Needed: 300 a year of a cover for the round circuit board on the rear end of a robot's joint drive. It protects the board and holds it down. Datum: the board's underside, on the drive's axis, z away from the motor.

- Board 70 mm across, 1.6 thick; low components reach z = 6.
- It lies on a housing rim of 70 mm, which is relieved for 3 mm below the board except at four lands. There are M2.5 threads in the lands, on a 63.5 mm circle at 40, 140, 220 and 320°.
- A cable tube ends at the centre; its leads come out there.
- Power sockets 5.5 mm high stand at x = ±19.5 to ±32.5, y = -3 to 9, with a bus socket beside them at y = -9. All open outward.
- Two more power sockets at x = ±3, y = -31.5 to -18.5, and a bus socket at x = 10, open toward the centre.
- Plugs are mated with the cover on.
- The finished drive passes rear first through a 74 mm bore.

The cover has to insulate, and it is a thin shell with many openings, so I have it sintered in PA12 and dyed black; no mould is needed.

The bore of 74 mm sets the outside: 72.8 mm leaves 0.6 mm a side. The skirt's wall is 1.2 mm and the top's 1.4. The skirt reaches 3.6 mm below the board's underside, so it closes the relieved gaps between the lands.

Four bosses, 7.8 mm across, stand on the board right over the lands. The screws go through them and clamp the board without bending it. Their heads are sunk by 2.5 mm and end flush.

The power sockets are taller than the room under the top, and their plugs need access anyway. So the cover is open over each group of sockets: one opening on either side, cut through the skirt above the board as well, and one that runs from the inner sockets to the 18 mm centre hole.

The model, in build123d:

```python
"""Medium drive cover."""

import math
from collections import namedtuple
from build123d import *

X, Y, Z = Vector(1, 0, 0), Vector(0, 1, 0), Vector(0, 0, 1)
Thread = namedtuple("Thread", "head high pitch clear")
METRIC = {2: Thread(3.8, 2, 0.4, 2.4), 2.5: Thread(4.5, 2.5, 0.45, 2.9), 3: Thread(5.5, 3, 0.5, 3.4), 4: Thread(7, 4, 0.7, 4.5), 5: Thread(8.5, 5, 0.8, 5.5), 6: Thread(10, 6, 1, 6.6), 8: Thread(13, 8, 1.25, 9)}
Drive = namedtuple("Drive", "name gear ratio d length race race_w spline circle bolt flange ring out_circle out_bolt out_angles out_plate dowel "
                            "stator stator_w bore rotor_in rotor_w spigot can rim rim_in rim_h lead side_socket tube_socket bullet brake holds torque rated peak speed grams")
SIX, FOUR = (45, 90, 135, 225, 270, 315), (45, 135, 225, 315)
SMALL = Drive("Small", 20, 160, 70, 28, 46, 14, 51, 63, 3, 5, 7, 32, 4, FOUR, 6, 4,
              50, 16, 36, 30, 10, 56, 55, 51, 38, 7, 3.5, 23, 14, 2, 0, 0, 0.30, 34, 64, 180, (160, 125, 115, 25, 35, 62, 25))
MEDIUM = Drive("Medium", 25, 160, 90, 33, 60, 16, 64, 82, 4, 5, 8, 42, 5, SIX, 7, 5,
               69, 22, 50, 42, 13, 73, 74, 70, 57, 14, 3.5, 32.5, 18.5, 3.5, 56, 1.3, 0.66, 74, 123, 200, (290, 225, 220, 45, 60, 165, 55))
COVER_ANGLES = (40, 140, 220, 320)
LAND_H = 3
BOARD_T, BOARD_ROOM, COVER_WALL = 1.6, 4.5, 1.4
SIDE_SOCKET_Y = 3
CAN_SOCKET = 12
Bullet = namedtuple("Bullet", "shroud pitch socket plug")  # a gold contact for each pole, keyed by its gender: the shroud's diameter, the poles' pitch, and the lengths of socket and plug
BULLETS = {2: Bullet(4, 4.5, 9.5, 7), 3.5: Bullet(5.5, 6, 13, 10)}  # 2 mm: 15 A, and 30 A in bursts; 3.5 mm: 30 A, and 60 A in bursts


def polar(radius, angle):
    return radius * math.cos(math.radians(angle)), radius * math.sin(math.radians(angle))


def circle_of(diameter, angles, z=0.0):
    """Places on a bolt circle."""
    return [Pos(*polar(diameter / 2, a), z) for a in angles]


def turned(*corners):
    """The half section (radius, z) of a round piece; a third number chamfers that corner."""
    points = []
    for k, (r, z, *edge) in enumerate(corners):
        here = Vector(r, 0, z)
        neighbours = (corners[k - 1], corners[(k + 1) % len(corners)])
        points += [here + (Vector(n[0], 0, n[1]) - here).normalized() * edge[0] for n in neighbours] if edge else [here]
    return Face(Wire.make_polygon(points))


def outline(*corners):
    """A flat polygon; a third number rounds that corner."""
    spots, edges = [], []
    for k, (u, v, *radius) in enumerate(corners):
        here = Vector(u, v)
        a, b = ((Vector(*n[:2]) - here).normalized() for n in (corners[k - 1], corners[(k + 1) % len(corners)]))
        half, r = math.radians(a.get_angle(b)) / 2, sum(radius)
        spots.append((here + a * (r / math.tan(half)), here + (a + b).normalized() * (r / math.sin(half) - r), here + b * (r / math.tan(half))))
    for this, following in zip(spots, spots[1:] + spots[:1]):
        edges += [Edge.make_three_point_arc(*this)] if (this[0] - this[2]).length > 1e-6 else []
        edges += [Edge.make_line(this[2], following[0])] if (this[2] - following[0]).length > 1e-6 else []
    return Face(Wire(edges))


def panel(u0, u1, v0, v1, r=0):
    return outline((u0, v0, r), (u1, v0, r), (u1, v1, r), (u0, v1, r))


def laid(axis, level, sketch):
    """A sketch across an axis: its u and v are y and z across X, x and z across Y, x and y across Z."""
    return Pos(axis * level) * ((Plane.YZ if axis == X else Plane.XZ if axis == Y else Plane.XY) * sketch)


def along(axis, a, b, sketch, mode=Mode.ADD):
    """Extrudes a sketch from a to b."""
    extrude(laid(axis, a, sketch), amount=b - a, dir=axis, mode=mode)


def rod(d, a, b, axis=Z, at=(0, 0, 0)):
    """A round body from a to b along an axis."""
    return Solid.make_cylinder(d / 2, abs(b - a), Plane(Vector(at) + Vector(axis) * min(a, b), z_dir=axis))


def counterbored(size, grip, sunk):
    """A clearance hole from the head's seat at z = 0 down through grip, with room for the head above."""
    t = METRIC[size]
    wide = math.ceil(2 * t.head + 1) / 2
    return Solid.revolve(turned((0, sunk), (wide / 2, sunk), (wide / 2, 0), (t.clear / 2, 0), (t.clear / 2, -grip), (0, -grip)), 360, Axis.Z)


def cut(tool, places=(Pos(),)):
    """Takes a tool body, or a list of them, out of the part that is being built, once at each place."""
    add([place * body for place in places for body in (tool if isinstance(tool, list) else [tool])], mode=Mode.SUBTRACT)


def cover_circle(d):
    return (d.rim + d.rim_in) / 2


def bus_socket(d):
    """How far the bus's socket stands beside the two poles at the tube's end."""
    return BULLETS[d.bullet].pitch + 4


d = MEDIUM

r, top, skirt, poles = d.rim / 2 + 0.2, BOARD_T + BOARD_ROOM, -LAND_H - 0.6, BULLETS[d.bullet]
screws = circle_of(cover_circle(d), COVER_ANGLES, BOARD_T)
openings = [panel(-poles.pitch - 1, bus_socket(d) + 4, -d.tube_socket - poles.socket - 1, 0, 1)]
if d is SMALL:
    openings += [panel(d.side_socket - 9, r + 2, -9.5, 9.5, 1)]
else:
    beside = (SIDE_SOCKET_Y - CAN_SOCKET - 5, SIDE_SOCKET_Y + poles.pitch + 1)
    openings += [panel(*sorted((side * (d.side_socket - poles.socket - 1), side * (r + 2))), *beside, 1) for side in (1, -1)]
with BuildPart() as cover:
    revolve(turned((9, top), (r, top), (r, skirt, 0.3), (r + 1.2, skirt), (r + 1.2, top + COVER_WALL, 0.8), (9, top + COVER_WALL)), Axis.Z)
    add([p * rod(7.8, 0, BOARD_ROOM) for p in screws])
    cut(counterbored(2.5, 4, 4), [p * Pos(0, 0, 3.4) for p in screws])
    for opening in openings:
        along(Z, BOARD_T, top + COVER_WALL, opening, Mode.SUBTRACT)

result = cover.part
```
